Design the catch that locks a breaker onto the lower edge of a 35 mm rail, 1 mm thick. Heights are below the rail's middle. The rail's edge is at 17.5 and the recess wall at 17.7; the catch must snap in when the breaker is pressed home, and clear that wall when pulled down 3 mm. Its channel's front layer, 1 to 3.4 mm behind the rail's face, is 12.8 mm wide down to 22.5, 10.4 to 23.6, 14.8 to 39.6 and 8.8 through the end wall at 41. The rear layer, to 5.5 mm, is 10.4 wide, and 3.8 below 32.6; at 25.9 its sides open into pockets 6.5 mm from the centre line, which taper back over the next 3.2 mm. A screwdriver pulls it from below, and it must stay out by itself while a second one is pulled. Each breaker has two, so 600,000 a year.

The catch must slide, spring and hold its place. Acetal does all three in one moulding, with no separate spring to fit.

The tip reaches to 15.2 mm, 2.3 mm behind the rail's edge. Pulled 3 mm it stands at 18.2, clear of the recess wall. Its back face slopes at about 45 degrees, so the rail pushes it aside.

Two arms carry bumps that rest on the pockets' tapered sides with 0.3 mm of preload, which urges the clip upward. Pulled down, the bumps ride onto the parallel channel walls. Nothing drives them back there, so the clip parks. Each arm then bends 1.44 mm over 10.7 mm. With a 1.6 mm root the strain is 3 x 1.6 x 1.44/(2 x 10.7²) = 3%, acceptable for brief use.

A pull ring below the housing takes the screwdriver, and its shoulder stops the clip at 41 mm.

The model, in OpenSCAD:

```openscad
// Rail clip. X is the height above the rail's middle, so the brief's heights are negative here.
// Z runs toward the back, from 1.2 mm behind the rail's face.

$fn = 96;
eps = 0.01;

END = 41;
CLIP_END = -45.6;
CLIP_TIP = -15.2;
CLIP_V = -25.9;
CLIP_WING = -19.5;

bump = [
    [CLIP_V - 2.6, 5.35], [CLIP_V - 0.4, 6.75, 0.5], [CLIP_V + 1.1, 5.6],
    [CLIP_V + 1.1, 4.6], [CLIP_V - 2.6, 4.1]
];  // preloaded by 0.3 mm

function xy(p) = [p[0], p[1]];
function unit(v) = v / norm(v);

// The arc that rounds corner b between its neighbours a and c.
function arc(a, b, c, r) =
    let (
        u = unit(a - b),
        v = unit(c - b),
        half = acos(u * v) / 2,
        centre = b + unit(u + v) * r / sin(half),
        from = b + u * r / tan(half) - centre,
        start = atan2(from[1], from[0]),
        sweep = (180 - 2 * half) * sign(cross(v, u)),
        n = ceil($fn * abs(sweep) / 360)
    )
    [for (i = [0:n]) centre + r * [cos(start + sweep * i / n), sin(start + sweep * i / n)]];

// A polygon; a third number rounds that corner.
module figure(corners) {
    n = len(corners);
    polygon([
        for (i = [0:n - 1])
            let (c = corners[i])
            each len(c) > 2
                ? arc(xy(corners[(i + n - 1) % n]), xy(c), xy(corners[(i + 1) % n]), c[2])
                : [c]
    ]);
}

module box(h0, d0, h1, d1) {
    polygon([[h0, d0], [h1, d0], [h1, d1], [h0, d1]]);
}

// Extrudes a half outline and its mirror image from the base up to z1.
module pad(z1) {
    linear_extrude(z1) {
        children();
        mirror([0, 1, 0]) children();
    }
}

module head() {
    figure([
        [CLIP_TIP, 0], [CLIP_TIP, 4.7], [-20.7, 4.7, 0.8], [-22.9, 2.4, 1.5],
        [-26.7, 2.4], [-26.9, 1.4], [-END, 1.4], [-END, 0]
    ]);
}

module arm() {
    figure([
        [-39.5, 0], [-39.5, 3.7], [-38.5, 4.1], [-37, 4.1],
        each bump,
        [-37, 2.5], [-37.6, 2.5, 0.5], [-37.6, 0]
    ]);
}

module ring() {
    difference() {
        figure([[-39, 0], [-39, 3.7], [-END, 3.7], [-END, 5.7], [-45, 5.7, 1.8], [-45, 0]]);
        box(-42.2, -1, -END, 2.4);
        translate([-41.8, 0]) circle(d = 3);
    }
}

difference() {
    union() {
        pad(2) {
            head();
            arm();
            ring();
            box(CLIP_WING, 0, -16.3, 6.2);
        }
        pad(3.2) figure(bump);
        pad(3.8) {
            head();
            box(CLIP_END, 0, -43.6, 1.1);
        }
    }
    // lead-in for the rail
    rotate([90, 0, 0])
        linear_extrude(14, center = true)
            polygon([
                [CLIP_TIP + 2.8 * eps, 0.8 - 3 * eps],
                [CLIP_TIP + 2.8 * eps, 3.8 + 3 * eps],
                [CLIP_TIP - 2.8 - 2.8 * eps, 3.8 + 3 * eps]
            ]);
}
```
